- Carries the stator of a 12 kW spindle motor inside its housing and passes the heat, about 1.2 kW, to water: 4 l/min at 3 bar.
- All heights are above the spindle's nose face.
- Stator core: steel, 120.09 mm across, from 140 to 250, fitted from above. Its winding heads are 110 across and reach 24 beyond each end. It must stay gripped when warm, against 9.6 N m.
- Housing, entered from above: shoulder at 114 with a 110 bore below it; bore 134 up to 135, and 136 from 138.5 upward. Water holes of 8 mm open into it at 153 (in) and 237 (out), both on the slide's side. A 4 mm drain opens at 122.5.
- Sensor ring: begins at 296.3 and has a 4.1 hole for a torque pin, at radius 64 opposite the slide.
- No water may reach the windings. 300 a year.

Water has to pass all round the stator and stay out of it. Four channels, 22 wide and 4 deep, circle the sleeve. The ribs between them are cut through on alternate sides, first opposite the inlet's side, so the water must go half round at each level. It splits both ways: 66,700 / (2 x 88) = 380 mm/s.

Aluminium 6061 conducts well, and only 4 mm of it lies between water and core. The core's 0.09 shrink fit is lost only at 0.09 / (120 x 12e-6) = 62 K above room temperature. A ledge at 140 sets the core's height, and the bore above its seat opens to 120.4 so that the core drops in freely.

One O-ring groove lies below the channels and two lie above. The lower end is 2 mm smaller, so its ring clears the water holes on the way in. A groove beneath leads any leak past the lower ring to the drain. A leak past the ring at 262 finds no drain: with that ring alone, it would rise to the sleeve's top and run over it onto the windings. So a second ring at 272 stops it, also 131 x 3, in a groove like the first, 131 across its floor and 3.9 wide.

The sleeve is turned and the gaps are milled. Its outer lands are ground last, with the stator in, because the shrink fit swells them.

CAD program (build123d, mm):

```python
"""Cooling sleeve."""

from build123d import *

DOWN = (0, 0, -1)
EDGE = 0.5  # break on turned edges
SNUG = 0.02


class Turned:
    """A round body: outlines as (diameter, z) from below, grooves as (floor diameter, from z, to z)."""
    def __init__(self, outside, inside, grooves=(), recesses=()):
        self.outside, self.inside, self.grooves, self.recesses = outside, inside, grooves, recesses


class Holes:
    """Like holes: their mouths and their way in. With a pitch they are tapped; sink is a counterbore (d, depth)."""
    def __init__(self, what, at, way, d, depth, pitch=0, sink=(), through=False, reamed=False, flat=False):
        self.what, self.at, self.way, self.d, self.depth = what, at, way, d, depth
        self.pitch, self.sink, self.through, self.reamed, self.flat = pitch, sink, through, reamed, flat


def steps(z, *lengths):
    """The outline of stepped diameters from height z, each given as (diameter, up to z)."""
    points = []
    for d, top in lengths:
        points += [(d, z), (d, top)]
        z = top
    return points


JACKET_D = 136
LOWER_JACKET_D = 134
JACKET_Z = 114
JACKET_STEP_Z = 139
CORE_Z = 140
CORE_TOP = 250
STATOR_D = 120
SLEEVE_TOP, CHANNEL_D, CHANNEL_W, CHANNEL_Z = 296, 128, 22, (153, 181, 209, 237)
JACKET_SEALS, WEEP_Z, PIN_AT = [(LOWER_JACKET_D - 5, 130), (JACKET_D - 5, 262), (JACKET_D - 5, 272)], 122.5, (-64, 0, SLEEVE_TOP)  # the last ring stops what leaks past the one at 262
RIB_GAPS = [(side, (a + b) / 2) for side, a, b in zip((-1, 1, -1), CHANNEL_Z, CHANNEL_Z[1:])]


def seal_groove(floor, z, cord):
    return (floor, z - 0.65 * cord, z + 0.65 * cord)


SLEEVE = Turned(steps(JACKET_Z, (LOWER_JACKET_D - SNUG, JACKET_STEP_Z), (JACKET_D - SNUG, SLEEVE_TOP)),
                steps(JACKET_Z, (STATOR_D - 4, CORE_Z), (STATOR_D, CORE_TOP)) + steps(CORE_TOP + 2, (STATOR_D + 0.4, SLEEVE_TOP)),
                [(CHANNEL_D, z - CHANNEL_W / 2, z + CHANNEL_W / 2) for z in CHANNEL_Z] + [seal_groove(d, z, 3) for d, z in JACKET_SEALS] + [(LOWER_JACKET_D - 4, WEEP_Z - 2, WEEP_Z + 2)])
SLEEVE_HOLES = [Holes("torque pin", [PIN_AT], DOWN, 4, 6, reamed=True)]


def broken(body, inner=False, edge=EDGE):
    """One outline of a turned body as (radius, z), its square outer corners chamfered."""
    line, other = (body.inside, body.outside) if inner else (body.outside, body.inside)
    points = [Vector(d / 2, z) for d, z in [other[0], *line, other[-1]]]
    result = []
    for before, corner, after in zip(points, points[1:], points[2:]):
        a, b = corner - before, after - corner
        if min(a.length, b.length) > (4.1 if inner else 1.9) * edge and a.normalized().cross(b.normalized()).Z * (-1 if inner else 1) > 0.99:
            result += [corner - a.normalized() * edge, corner + b.normalized() * edge]
        else:
            result.append(corner)
    return [(p.X, p.Y) for p in result]


def revolved(body, edge=EDGE):
    with BuildPart() as part:
        with BuildSketch(Plane.XZ):
            Polygon(*broken(body, False, edge), *broken(body, True, edge)[::-1], align=None)
            for d, low, high in body.grooves:
                with Locations((d / 2, low)):
                    Rectangle(10, high - low, align=Align.MIN, mode=Mode.SUBTRACT)
            for d, low, high in body.recesses:
                with Locations((0, low)):
                    Rectangle(d / 2, high - low, align=Align.MIN, mode=Mode.SUBTRACT)
        revolve(axis=Axis.Z)
    return part.part


def drill(table):
    """Cuts a table of holes into the part that is being built; a blind thread has three pitches of core hole under it."""
    for h in table:
        sizes = [(h.d, h.depth)] + [h.sink] * bool(h.sink)
        if h.pitch and not h.through:
            sizes.append((h.d - h.pitch, h.depth + 3 * h.pitch))
        with Locations(*[Plane(p, z_dir=h.way) for p in h.at]):
            for d, depth in sizes:
                Cylinder(d / 2, depth, align=(Align.CENTER, Align.CENTER, Align.MIN), mode=Mode.SUBTRACT)


with BuildPart() as sleeve:
    add(revolved(SLEEVE))
    with Locations(*[(side * (CHANNEL_D / 2 + 5), 0, z) for side, z in RIB_GAPS]):  # the water crosses the ribs on alternate sides
        Box(10, 60, 10, mode=Mode.SUBTRACT)
    drill(SLEEVE_HOLES)

result = sleeve.part
```
